At its dial end, a watch's balance staff stands on a flat ruby, the end stone. Design the piece that holds this stone and lets a watchmaker take it off to clean and oil the pivot.

The stone is 1.6 mm across and 0.3 mm thick. Your piece lies in a round-ended recess of the main plate, 3.1 mm wide and 5.5 mm long, with one end centred on the balance axis. Taking the recess's floor as zero, the jewel that guides the pivot ends 0.05 mm below it, and that gap must stay, as it holds the oil. The dial lies 0.65 mm above the floor. An M1 thread is tapped in the floor 2.4 mm from the balance axis, along the recess; its screw has a 90° countersunk head of 1.6 mm.

The balance weighs about 0.4 g and rests here whenever the watch lies on its face. Quantity: 300 a year.

The dial leaves 0.65 mm, so I make this a flat plate 0.6 mm thick with the screw's head sunk flush. That keeps 0.05 mm under the dial.

The stone is pressed into a 1.59 mm hole until its face is level with the plate's underside. The underside rests on the recess's floor, so the 0.05 mm oil gap comes from the plate's seat and needs no adjusting.

The outline is a bar 2.8 mm wide with round ends, 5.2 mm long. It drops into the recess with 0.15 mm at each side, and the recess keeps it from turning on its single screw. There is 0.6 mm of metal beside both the stone and the head.

The load is a few millinewtons plus knocks, so nickel silver is ample, and it doesn't rust next to the oil. It is milled from flat stock and tumbled.

The model, in CadQuery:

```python
"""End-stone plate.

Heights are counted from the axis of the watch's stem, with the dial toward +z: the recess's floor is at z = 3.25.
x and y are counted from the watch's centre, and BALANCE is the balance axis.
"""

import cadquery as cq
from math import cos, radians, sin


def polar(r, angle, about=(0, 0)):
    return about[0] + r * cos(radians(angle)), about[1] + r * sin(radians(angle))


def apart(a, b):
    return MODULE * (a + b) / 2


SNUG = 0.01
FOURTH = (0, -10.4)
MODULE = 0.3
TRAIN_WHEEL = 60  # teeth
ESCAPE_PINION = 6  # teeth
ESCAPE_LINE = 108
PALLET_SPAN = 5.3
FORK_SPAN = 4.7
ESCAPE = polar(apart(TRAIN_WHEEL, ESCAPE_PINION), 155, FOURTH)
PALLET = polar(PALLET_SPAN, ESCAPE_LINE, ESCAPE)
BALANCE = polar(FORK_SPAN, ESCAPE_LINE, PALLET)
JEWEL_D = 1.6
JEWEL_SEAT = JEWEL_D - SNUG
END_SCREW_SPAN = 2.4
END_PLATE_Z, END_PLATE_W, END_SCREW = (3.25, 3.85), 2.8, polar(END_SCREW_SPAN, ESCAPE_LINE, BALANCE)  # underside and top, width, and the screw's place
CAP_HEAD_D = 1.6
FINE_CLEARANCE_D = 1.1

low, high = END_PLATE_Z

result = (
    cq.Workplane("XY", origin=(0, 0, low))
    .moveTo(*polar(END_SCREW_SPAN / 2, ESCAPE_LINE, BALANCE))
    .slot2D(END_SCREW_SPAN + END_PLATE_W, END_PLATE_W, ESCAPE_LINE)
    .moveTo(*BALANCE)
    .circle(JEWEL_SEAT / 2)
    .extrude(high - low)
    .faces(">Z")
    .workplane(origin=(*END_SCREW, high))
    .cskHole(FINE_CLEARANCE_D, CAP_HEAD_D, 90)
)
```
